Two 3 mm steel plates form the chassis of a wheeled display robot. Four of these parts hold them apart.

- Distance between the plates' facing sides: 114 mm.
- Each plate has a 6.6 mm clearance hole at every post, and is screwed on from outside with M6.
- The four posts stand in a rectangle of 410 × 216 mm.
- Free room round each: 26 mm in diameter.
- Load: a push at the robot's head, just before it tips, and the weight above put up to 180 N of push or pull on one post.
- The plates must come out parallel, since the upright with the screens stands on the upper one.
- Indoor use, 8,000 a year.

Length and squareness matter here, strength hardly does: 180 N on the tapped section of 173 mm² is about 1 MPa. I turn the posts from 16 mm bright bar in 6061-T6, which cuts fast and needs no finish indoors. Facing both ends to 114 mm sets the plates' distance.

The diameter comes from the joint. It leaves 5 mm of wall round the M6 thread and a broad ring of metal round the plate's 6.6 mm hole. A screw tightened to 5 kN presses that ring with about 35 MPa.

Each end is tapped 14 mm deep, with the drill going 4 mm further for the tap's lead. The outer edges have 0.5 mm chamfers. Both ends are alike, so a post can't be fitted the wrong way round.

The part in CadQuery (millimetres):

```python
"""Spacer post."""

import cadquery as cq

PLATE_Z = 70
PLATE_T = 3
TOP_PLATE_Z = 187
TAPPED = 14
FLOOR_Z = PLATE_Z + PLATE_T
SPACER_D = 16

half, r = (TOP_PLATE_Z - FLOOR_Z) / 2, SPACER_D / 2
end = [
    (0, half - TAPPED - 5.5),
    (2.5, half - TAPPED - 4),
    (2.5, half - TAPPED),
    (3, half - TAPPED),
    (3, half),
    (r - 0.5, half),
    (r, half - 0.5),
]

result = (
    cq.Workplane("XZ")
    .polyline(end + [(x, -z) for x, z in end[::-1]])
    .close()
    .revolve(360, (0, 0, 0), (0, 1, 0))
)
```
